Four of these grips clamp a busway housing to its two side brackets, at whatever height the fitter picks. Take x from the housing's centreline and depth from its front or rear face.

- Groove, full height: mouth edge at x = 27.5 mm, sloping out to 30.5 at 4 mm depth, then straight to the floor at 13.5.
- Cooling ribs fill the groove out to x = 10, from 3.5 mm down.
- From x = 55.7 a cover's rim stands 2.3 mm proud of the face.
- Bracket: inner face at x = 59.5.
- M5 bolt: parallel to x, 13 mm in front of the face, pulling 2.5 kN outward through the bracket.

Each grip's share of the riser is 234 N, downward. Seating and tolerances take up 1.3 mm along the bolt. The grip enters through the groove's mouth and stays on its own side of the centreline. Indoor shaft; 6,000 a year, without large press tools.

The grip must turn a bolt's sideways pull into a clamp. One laser-cut blank of 2 mm S355 is folded round the bolt. Its two cheeks share the groove's load. Zinc plating keeps rust off.

Each nose bears on the groove's slope. The pull acts about 15 mm from that contact, and the heel rests on the face up to 23 mm further out, so staying seated takes a slope of 15 / 23 = 0.65. The groove has 3 / 4 = 0.75, which draws the hook in.

To enter, the hook shifts toward the centreline. A square nose would then strike the ribs, so its inner corner is cut away at 45°. A 4 mm step passes over the cover's rim with 1.7 mm to spare.

The 45.5 mm barrel stops 2 mm short of the bracket, more than the 1.3 mm take-up, so the whole pull clamps. At a friction of 0.15 the bracket's face holds 0.15 × 2,500 = 375 N against 234 N.

CAD program (build123d, mm):

```python
"""Hook. A barrel that shuts round the bolt, creased into two cheeks.

x runs outward from the barrel's inner end, 12 mm from the housing's centreline;
y runs into the housing from the bolt's axis, 13 mm in front of the face.
"""

from build123d import *

WIDTH, DEPTH = 115, 190
RECESS_MOUTH = 27.5
RECESS_FLOOR = 30.5
UNDERCUT_DEPTH = 4  # so steep that it draws the hooks in without friction
COVER_WALL = 2
DIE_RADIUS = 0.4
BRACKET_X = WIDTH / 2 + COVER_WALL
HOOK_X = 12
HOOK_Y = 108
HOOK_TAKE_UP = 2  # the barrel stays clear of the bracket as the nut is drawn, so the bolt's whole pull clamps the housing
HOOK_LENGTH, HOOK_THICK, HOOK_NOSE, HOOK_STEP, HOOK_CORNER = BRACKET_X - HOOK_TAKE_UP - HOOK_X, 2, 9, 4, 1.5
HOOK_BORE, CREASE_ANGLE, CREASE_FLAT, CREASE_RADIUS = 6.6, 30, 2.2, 3
HOOK_HEEL, HOOK_BARB = HOOK_Y - DEPTH / 2, 4.5  # the barb lies on the undercut and stops short of the flank


def hook_cheek():
    """One side of the hook, from the bolt at y = 0: a step over the cover's rim, a heel on the flange, a nose in the dovetail."""
    throat, step = Vector(RECESS_MOUTH - HOOK_X, HOOK_HEEL), Vector(HOOK_LENGTH - HOOK_STEP, HOOK_HEEL - HOOK_STEP)
    barb = throat + Vector(RECESS_FLOOR - RECESS_MOUTH, UNDERCUT_DEPTH).normalized() * HOOK_BARB
    with BuildSketch() as cheek:
        Polygon((0, 0), (HOOK_LENGTH, 0), (HOOK_LENGTH, step.Y), step, (step.X, HOOK_HEEL), throat, barb,
                (barb.X, HOOK_HEEL + HOOK_NOSE), (HOOK_NOSE, HOOK_HEEL + HOOK_NOSE), (0, HOOK_HEEL), align=None)
        fillet([v for v in cheek.vertices() if v.Y > 0 and Vector(v) not in (throat, barb)], HOOK_CORNER)
        fillet([v for v in cheek.vertices() if Vector(v) in (throat, barb)], DIE_RADIUS)
    return cheek.sketch


barrel = (HOOK_BORE + HOOK_THICK) / 2
with BuildPart() as hook:
    with BuildSketch(Plane.YZ):
        with BuildLine():
            eye = CenterArc((0, 0), barrel, 180, 90 + CREASE_ANGLE)
            flat = PolarLine(eye @ 1, CREASE_FLAT, CREASE_ANGLE)
            crease = JernArc(flat @ 1, flat % 1, CREASE_RADIUS + HOOK_THICK / 2, -CREASE_ANGLE)
            PolarLine(crease @ 1, HOOK_HEEL + HOOK_NOSE, 0)
        trace(line_width=HOOK_THICK)
    extrude(amount=HOOK_LENGTH, dir=(1, 0, 0))
    mirror(about=Plane.XY)
    with BuildSketch():
        add(hook_cheek())
        Rectangle(HOOK_LENGTH, 2 * barrel, align=(Align.MIN, Align.MAX))
    extrude(amount=2 * barrel, both=True, mode=Mode.INTERSECT)

result = hook.part
```
